A light-coloured panel is wanted on the dark belly of a humanoid robot, between its camera and its air outlet.

Datum: the robot's middle line, at the upper edge of the air outlet slot (height 0).

- The dark frame behind it is smooth and curves round the belly. From the slot to the camera it leans forward by about 27 mm.
- That frame's half width is 54 at height 3 and 50 at the camera.
- The camera's opening begins at height 135.7. Neither it nor the slot may be covered.
- An even dark border should stay visible at both sides.
- The panel carries no load beyond the brush of a tote, indoors at 5 to 40 °C.
- No fixings may show.
- 50 a year.

The frame behind curves in two directions, so a flat sheet wouldn't lie on it. I print the panel in PA12 powder with its back shaped to the frame, and paint it white.

It is glued, which keeps the face free of screws. The back stands 0.1 mm off the frame for the glue, and the front stands 2.5 mm proud. That makes the panel 2.4 mm thick.

Seen from the front it is a trapezium, 102 mm wide at the bottom and 94 at the top. It narrows with the frame and leaves a 3 mm dark border at each side. It runs from height 3 to 131, so it stays 3 mm above the air slot and almost 5 mm below the camera's opening. The lower corners have a 2 mm radius and the upper ones 9 mm.

CAD program (build123d, mm):

```python
"""Belly panel, drawn where it sits on the robot: x = 0 is the middle line, z = 1096 is the brief's height 0, and the front looks toward -y."""

import math
from dataclasses import dataclass
from functools import cache
from build123d import *

CUT = Mode.SUBTRACT
KEEP = Mode.INTERSECT
FAR = 400  # reach of a cut that goes right through


def polar(r, angle, centre=(0, 0)):
    return centre[0] + r * math.cos(math.radians(angle)), centre[1] + r * math.sin(math.radians(angle))


def paired(*spots):
    """The spots, then their mirror images in reverse: half an outline becomes a whole one."""
    return [*spots, *((-u, *rest) for u, *rest in reversed(spots))]


@dataclass(frozen=True)
class Form:
    """An outer body. A row is z, x from, x to, y from, y to, and how much the front and the rear corners are cut in x and y."""
    rows: tuple
    soft: float = 0.5  # 0.5 is fully rounded, less leaves facets
    dome: float = 0  # height of the dome over the last row
    outer: float = 1  # share of the front cut that the outer corner takes


def even_sided(*rows):
    """Rows of a symmetric body, from z, half width, y from, y to and the corner cuts."""
    return tuple((z, -half, half, *rest) for z, half, *rest in rows)


REBATE, PROUD, BOND = 1.2, 0.6, 0.1  # an inset panel's seat, its rise over the shell, and its glue line
TORSO = Form(even_sided((1088, 102, -80, 96, 30, 29, 26, 26), (1140, 108, -92, 98, 36, 42, 26, 26), (1210, 123, -105, 100, 48, 48, 30, 28),
                        (1265, 142, -116, 102, 54, 46, 36, 32), (1300, 146, -122, 102, 54, 46, 38, 34), (1350, 139, -113, 102, 46, 46, 34, 30),
                        (1405, 134, -96, 98, 44, 46, 32, 30), (1436, 132, -80, 90, 44, 40, 34, 32), (1456, 128, -50, 68, 40, 26, 36, 26), (1467, 108, -22, 42, 26, 12, 26, 12)), 0.35)


@dataclass(frozen=True)
class Inset:
    """A panel that lies in a rebate of a shell. Its corners are seen from azimuth degrees round from the front, toward +x."""
    form: Form
    azimuth: float
    corners: tuple
    start: float = 0  # how far out from the body's axis it begins
    lap: float = 0  # if given, the shell has a window under it, and the panel laps its edge by so much

    def on(self, side):
        return Inset(self.form, side * self.azimuth, tuple((side * u, *rest) for u, *rest in self.corners), self.start, self.lap)


BELLY_PANEL = tuple(paired((51, 1099, 2), (47, 1227, 9)))


def outline(corners, grow=0):
    """A polygon through (u, v) or (u, v, corner radius), grown all round by grow."""
    if sum(a[0] * b[1] - a[1] * b[0] for a, b in zip(corners, [*corners[1:], corners[0]])) < 0:
        corners = corners[::-1]
    points, turns = [Vector(c[0], c[1]) for c in corners], []
    for k, (p, corner) in enumerate(zip(points, corners)):
        a, b = (p - points[k - 1]).normalized(), (points[(k + 1) % len(points)] - p).normalized()
        turn = math.atan2(a.cross(b).Z, a.dot(b))
        p += Vector(a.Y + b.Y, -a.X - b.X) * (grow / (1 + a.dot(b)))
        r = max(corner[2] + grow * math.copysign(1, turn), 0) if len(corner) > 2 else 0
        leg = r * math.tan(abs(turn) / 2)
        turns.append([p - a * leg, p + (b - a).normalized() * (r / math.cos(turn / 2) - r), p + b * leg] if r else [p])
    edges = []
    for before, turn in zip([turns[-1], *turns], turns):
        if (turn[0] - before[-1]).length > 1e-6:
            edges.append(Edge.make_line(before[-1], turn[0]))
        if len(turn) > 1:
            edges.append(Edge.make_three_point_arc(*turn))
    return [Face(Wire(edges))]


def prisms(axis, start, end, sketch):
    """The sketch drawn out along "x" (sketched in y, z), "y" (in x, z), "z" (in x, y), or along the z of a Location."""
    plane = {"x": Plane.YZ, "y": Plane.XZ, "z": Plane.XY}[axis] if isinstance(axis, str) else Plane(axis)
    way = Vector(0, 1, 0) if isinstance(axis, str) and axis == "y" else plane.z_dir
    return [Solid.extrude(face.moved(Location(way * start) * plane.location), way * (end - start)) for face in sketch]


def contour(row, soft, outer):
    """The closed curve of one row: an octagon with blended corners."""
    z, x0, x1, y0, y1, fx, fy, bx, by = row
    corners = [Vector(x, y, z) for x, y in ((x0 + bx, y1), (x0, y1 - by), (x0, y0 + fy), (x0 + fx, y0),
                                            (x1 - fx * outer, y0), (x1, y0 + fy * outer), (x1, y1 - by), (x1 - bx, y1))]
    poles = []
    for k, c in enumerate(corners):
        a, b = c + (corners[k - 1] - c) * soft, c + (corners[(k + 1) % 8] - c) * soft
        poles += [(corners[k - 1] + c) / 2, *(a * (1 - t) ** 2 + c * (2 * t * (1 - t)) + b * t ** 2 for t in (soft / 2, 0.5, 1 - soft / 2))]
    points = [(poles[k - 1] + p * 4 + poles[(k + 1) % len(poles)]) / 6 for k, p in enumerate(poles)]
    return Wire([Edge.make_spline(points, periodic=True, parameters=list(range(len(points) + 1)))])


def evened(rows, count):
    """Rows at even steps, on curves that pass through the given ones and never overshoot them."""
    steps = [math.hypot(b[0] - a[0], max(abs(v - u) for u, v in zip(a[1:5], b[1:5]))) for a, b in zip(rows, rows[1:])]
    rates = [[(v - u) / h for u, v in zip(a, b)] for a, b, h in zip(rows, rows[1:], steps)]
    slopes = [rates[0], *([2 * p * q / (p + q) if p * q > 0 else 0 for p, q in zip(a, b)] for a, b in zip(rates, rates[1:])), rates[-1]]
    out = []
    for i in range(count):
        s, k = i * sum(steps) / (count - 1), 0
        while k < len(steps) - 1 and s > steps[k]:
            s, k = s - steps[k], k + 1
        t, h = s / steps[k], steps[k]
        out.append([(1 + 2 * t) * (1 - t) ** 2 * a + t * (1 - t) ** 2 * h * p + t * t * (3 - 2 * t) * b + t * t * (t - 1) * h * q
                    for a, b, p, q in zip(rows[k], rows[k + 1], slopes[k], slopes[k + 1])])
    return out


@cache
def skin(form, depth=0):
    """The form's body, or what lies deeper than depth under its surface; that runs past the open ends."""
    rows, last = [], len(form.rows) - 1
    for k, row in enumerate(form.rows):
        a, b = form.rows[max(k - 1, 0)], form.rows[min(k + 1, last)]
        sides = [row[i] + depth * math.hypot(1, (b[i] - a[i]) / (b[0] - a[0])) * (1 if i % 2 else -1) for i in range(1, 5)]
        past = depth / 10 * ((k == last and not form.dome) - (k == 0))
        rows.append((row[0] + past, *sides, *(cut - depth * (2 - math.sqrt(2)) for cut in row[5:])))
    if form.dome:
        z, x0, x1, y0, y1, *cuts = rows[-1]
        x, y = (x0 + x1) / 2, (y0 + y1) / 2
        for f, rise in (polar(1, angle) for angle in range(11, 90, 11)):
            rows.append((z + (form.dome - depth) * rise, x + (x0 - x) * f, x + (x1 - x) * f, y + (y0 - y) * f, y + (y1 - y) * f, *(cut * f for cut in cuts)))
    return Solid.make_loft([contour(row, form.soft, form.outer) for row in evened(rows, min(2 * len(rows), 20))])


def seen_from(azimuth):
    return Plane((0, 0, 0), x_dir=(*polar(1, azimuth), 0), z_dir=(*polar(1, azimuth - 90), 0)).location


def region(inset, grow=0):
    return prisms(seen_from(inset.azimuth), inset.start, FAR, outline(inset.corners, grow))[0]


def panel(inset, outside=-PROUD, inside=REBATE - BOND):
    add(region(inset))
    add(skin(inset.form, outside), mode=KEEP)
    add(skin(inset.form, inside), mode=CUT)


with BuildPart() as part:
    panel(Inset(TORSO, 0, BELLY_PANEL), -2.5, -BOND)

result = part.part
```
